The last axis of a welding robot is driven beside its hollow centre, so a gear is needed on the reducer's hollow input shaft to mesh with a 29-tooth spur pinion of module 1, 20° and 9 mm width, whose axis lies 38 mm away. The shaft is steel, 35 mm outside and 29 inside, with a 39 mm shoulder; from that shoulder there are 9 mm to the next bearing, inside a greased room of 63 mm diameter. The gear passes 2.1 N m at peak, turns at up to 3620 rpm and reverses constantly with little play; 400 a year.

The centre distance fixes the teeth: 2 × 38 / 1 − 29 = 47. The tip diameter is 49 mm, well inside the room.

The tooth force is only 2.1 / 0.0235 = 89 N, so wear decides, not strength. The gear is hobbed from 16MnCr5 and case hardened, and its bore and flanks are ground afterwards to remove the distortion. The teeth are thinned by 0.06 mm for running play. A width of 8 mm stays within the 9 mm pinion and leaves 1 mm to the bearing.

There are less than 5 mm between bore and tooth roots, and a keyway would cut into them and into the thin shaft. The gear is shrunk on instead. A bore of 34.98 gives 0.02 mm of interference and about 12 MPa of pressure, which holds some 20 N m at a friction of 0.12, about ten times the peak. Heating by 150 °C opens the bore by 0.06 mm for fitting.

The part in CadQuery (millimetres):

```python
"""J6 gear."""

from math import acos, cos, degrees, pi, radians, sin, tan
import cadquery as cq


def polar(r, angle):
    return r * cos(radians(angle)), r * sin(radians(angle))


GEAR_TEETH = 47
GEAR_FROM = 58
GEAR_TO = 66
BACKLASH = 0.06
INPUT_D = 35


def gear_outline(teeth):
    """Involute teeth of module 1 and 20 degrees; the middle of a tooth lies on +x."""
    base, root, tip = teeth / 2 * cos(radians(20)), teeth / 2 - 1.25, teeth / 2 + 1
    involute = lambda r: degrees(tan(acos(base / r)) - acos(base / r))
    half = lambda r: degrees((pi / 2 - BACKLASH) / teeth) + involute(teeth / 2) - involute(r)
    outline = cq.Workplane("XY").moveTo(*polar(root, -half(root)))
    for k in range(teeth):
        mid = 360 * k / teeth
        rise, fall = ([polar(r, mid + side * half(r)) for r in (root, (2 * root + tip) / 3 + 0.2, tip)] for side in (-1, 1))
        if k > 0:
            outline = outline.lineTo(*rise[0])
        outline = outline.threePointArc(rise[1], rise[2]).lineTo(*fall[2]).threePointArc(fall[1], fall[0])
    return outline.close()


GEAR_WIDTH, GEAR_BORE = GEAR_TO - GEAR_FROM, INPUT_D - 0.02  # shrunk on

result = (
    gear_outline(GEAR_TEETH)
    .extrude(GEAR_WIDTH)
    .faces(">Z")
    .workplane()
    .hole(GEAR_BORE)
)
```
